The debris basket of a pool robot has windows in its rear wall through which water leaves. This part keeps the dirt in. It becomes part of the basket's wall, flush with the inside, when the basket is moulded. Measure in the wall's plane: x from the centre, height from the pool floor, in mm.

- Eight windows: four columns from x -111 to 111, each 51 wide with 6 between; two rows, heights 36 to 90 and 96 to 143.
- The flat of the wall ends at x ±115, where its corners begin, and at height 27.
- Two slots for the cover begin at height 150 and must stay open.
- Keep back particles above 200 µm.
- Suction: up to 0.05 bar when clogged.
- Rinsed by hand. 20,000 a year.

One cloth over all eight windows is easier to place in a mould than eight small ones, and the bars between the windows hold it there as well.

I use woven polyester filter cloth with 180 µm openings, 0.3 thick, cut on a steel-rule die. A plain rectangle, 229 × 116.5, needs no orientation beyond its long side.

The cloth needs a border for the plastic to grip. At the sides it overlaps the windows by 3.5 and ends 0.5 before the wall's corners, so it stays flat. Below it overlaps by 5 and above by 4.5. Its upper edge, at 147.5, stays clear of the cover's slots.

The largest window, 51 × 54, carries 0.005 N/mm² × 2,754 mm² = 14 N when clogged, spread along its whole edge.

The part in FreeCAD (millimetres):

```python
"""Rear mesh."""

import FreeCAD as App
import Part
from FreeCAD import Vector

MESH_T = 0.3

# corners of the mesh: u0, u1, v0, v1
u0, u1, v0, v1 = -114.5, 114.5, 31, 147.5

result = Part.makeBox(u1 - u0, v1 - v0, MESH_T, Vector(u0, v0, 0))
Part.show(result)
```
